When a pool robot's pump stops, its wet felt filter bag must not collapse, and each of the bag's two tall lobes needs a support inside it; that makes 40,000 a year. A lobe is 264 mm long, 22.5 mm wide and 133.5 mm high above the lid on which the bag stands. The lid offers two upright sockets on the lobe's centre line, 224 mm apart, with bores that narrow from 3.4 to 3.1 mm, 14 mm deep down to the lid's top face. Only the wet felt and some dirt rest on the support, but it must leave the lobe open for leaves and water, stand chlorine, and pull out by hand for cleaning.

A frame or plate would take up room in a lobe only 22.5 mm wide. A single hoop of 3 mm wire holds the felt up and leaves nearly all of the lobe open. Stainless steel 316 stands the chlorine.

The hoop has two upright legs, 224 mm apart, and a straight top whose upper side lies at 133.5 mm, the lobe's full height. It needs only two bends in one plane, both of 20 mm radius, so a simple wire bender makes it from about 470 mm of wire, and the felt meets no sharp corner.

The legs go 14 mm deep into the lid's sockets, with 0.4 mm of play at the mouth and 0.1 mm at the bottom. They are bent 3° past the right angle, which brings each free end about 6 mm inward, so they have to be sprung apart to go in and then press against the bores. That holds the hoop without a fastener, and a pull by hand frees it.

The part in OpenSCAD (millimetres):

```openscad
// Bag support. A wire hoop that holds one lobe up; its legs are sprung into the lid's sockets, and the bag lies over it. z = 0 on the lid. Drawn as fitted, with upright legs; before that, each leg leans 3 degrees inward.

$fn = 96;

WALL = 3;
LID_Z = 22;
BAG_TOP = 158.5;
HOOP_X = 112;
HOOP_D = 3;
HOOP_R = 20;
LID_TOP = LID_Z + WALL;

high = BAG_TOP - LID_TOP - HOOP_D / 2;

// Points along a bend about [x, z], each as [x, z, outward angle].
function bend(x, z, from) = [
    for (i = [0 : $fn / 4])
        let (a = from - i * 360 / $fn)
        [x + HOOP_R * cos(a), z + HOOP_R * sin(a), a]
];

// A round wire along a path of [x, z, outward angle].
module wire(path, d) {
    n = $fn;
    last = len(path) - 1;
    points = [
        for (p = path, j = [0 : n - 1])
            let (t = j * 360 / n, out = d / 2 * cos(t))
            [p[0] + out * cos(p[2]), d / 2 * sin(t), p[1] + out * sin(p[2])]
    ];
    sides = [
        for (i = [0 : last - 1], j = [0 : n - 1])
            let (k = (j + 1) % n)
            [i * n + j, i * n + k, (i + 1) * n + k, (i + 1) * n + j]
    ];
    ends = [
        [for (j = [n - 1 : -1 : 0]) j],
        [for (j = [0 : n - 1]) last * n + j]
    ];
    polyhedron(points, concat(sides, ends), convexity = 4);
}

wire(concat(
    [[-HOOP_X, 0, 180]],
    bend(-HOOP_X + HOOP_R, high - HOOP_R, 180),
    bend(HOOP_X - HOOP_R, high - HOOP_R, 90),
    [[HOOP_X, 0, 0]]
), HOOP_D);
```
